Four of these go into each drone, 1,200 a year: the fixed core of an outer-rotor motor that drives a propeller directly.

Datum: the top of the arm's housing, z up along the motor's axis. The housing has a 34 mm bore, 2.5 deep, four holes for M4 screws from below on a 46 mm circle, and an 11 mm hole for the phase leads 24.5 mm from the axis, midway between two screws. Two 6001 bearings, 12 x 28 x 8, carry the shaft: one from z = -2 to 6, the other from 35 to 43, with a 2 mm preload spring under it. The stator has a 34 mm bore and sits from z = 19 to 35; its coils hang down to 15.5.

The propeller pulls up with 130 N through the lower bearing's inner ring, and the stator's torque peaks at 5 N m. Expect spray and dust.

Both bearings, the stator and the housing's bore must share one axis, so this is a turned part, in aluminium 6061 to carry the stator's heat down into the housing.

A column of 34 mm carries the stator, which rests on a 36 mm shoulder at z = 19. Inside, the column's bore is 25 mm. Where it meets the lower bearing it leaves a shoulder above the outer ring, so the 130 N goes into solid metal and not into the press fit. The upper seat is 0.01 mm over size: that bearing slides and follows the spring when the parts warm up. Around it 3 mm of wall remains.

The flange is 8 mm thick, 64 mm across at the foot and 76 above, and is tapped through for the M4 screws. Torque loads each with only 5 / (4 x 0.023) = 54 N. The lead hole is repeated four times, so the base fits in any of its four positions. A groove runs round the flange's top. It opens into the lead holes, and while the leads' silicone sleeve fills one of them up to z = 8, the other three end on the housing's top. With no way out, groove and holes would hold over 6 ml of spray, and once they were full it could run down the leads into the housing. So a slot 4 mm wide and 2 deep crosses the foot from each lead hole, out through the 2 mm of rim, and drains them in any of the four positions. Between slot and groove 2 mm of metal remains.

The model, in CadQuery:

```python
"""Motor base. The lower bearing is pressed in, N7, and takes the thrust. The upper one slides in its seat, H7, on a wave spring."""

import cadquery as cq

LEAD_IN = 0.4
BASE_D, BASE_H, BASE_FOOT, BASE_CONE = 76, 8, 64, (2, 5)
PILOT_D, PILOT_H = 34, 2
BASE_GROOVE = (30.5, 6, 4)  # radius, width and depth
BASE_DRAIN = (4, 2)  # width and depth of the slot across the foot from each lead hole
BASE_SCREW_R = 23
BASE_HOLE_R = 24.5
BASE_HOLE_D = 11
COLUMN_D, SHOULDER_D, COLUMN_TOP, COLUMN_BORE = 34, 36, 43, 25
BEARING = (12, 28, 8)  # 6001-2RS
BEARING_Z = (-PILOT_H, COLUMN_TOP - BEARING[2])
PRELOAD_SPRING = (23, 27.6, 2)  # inside, outside and fitted height, under the upper bearing
STATOR_Z = 19


seat, slide, wide, pilot, column = BEARING[1] / 2 - 0.01, BEARING[1] / 2 + 0.005, BEARING[2], PILOT_D / 2 - 0.025, COLUMN_D / 2 - 0.025
low, high = BEARING_Z[0], BEARING_Z[1] - PRELOAD_SPRING[2]
part = (
    cq.Workplane("XZ")
    .polyline([
        (seat + LEAD_IN, low), (pilot - LEAD_IN, low), (pilot, low + LEAD_IN), (pilot, 0), (BASE_FOOT / 2, 0), (BASE_FOOT / 2, BASE_CONE[0]),
        (BASE_D / 2, BASE_CONE[1]), (BASE_D / 2, BASE_H), (SHOULDER_D / 2, BASE_H), (SHOULDER_D / 2, STATOR_Z), (column, STATOR_Z),
        (column, COLUMN_TOP - LEAD_IN), (column - LEAD_IN, COLUMN_TOP), (slide + LEAD_IN, COLUMN_TOP), (slide, COLUMN_TOP - LEAD_IN), (slide, high),
        (COLUMN_BORE / 2, high), (COLUMN_BORE / 2, low + wide), (seat, low + wide), (seat, low + LEAD_IN)])
    .close()
    .revolve(360, (0, 0, 0), (0, 1, 0))
)

for radius, first, d in ((BASE_SCREW_R, 45, 4), (BASE_HOLE_R, 0, BASE_HOLE_D)):
    part = part.cut(cq.Workplane("XY").polarArray(radius, first, 360, 4).circle(d / 2).extrude(BASE_H))

middle, across, deep = BASE_GROOVE
groove = cq.Workplane("XY", origin=(0, 0, BASE_H - deep)).circle(middle + across / 2).circle(middle - across / 2).extrude(deep)
part = part.cut(groove)

# drains, from the middle of each lead hole out past the rim
drains = (
    cq.Workplane("XY")
    .polarArray(BASE_FOOT / 2, 0, 360, 4)
    .rect(BASE_FOOT - 2 * BASE_HOLE_R, BASE_DRAIN[0])
    .extrude(BASE_DRAIN[1])
)
part = part.cut(drains)

result = part
```
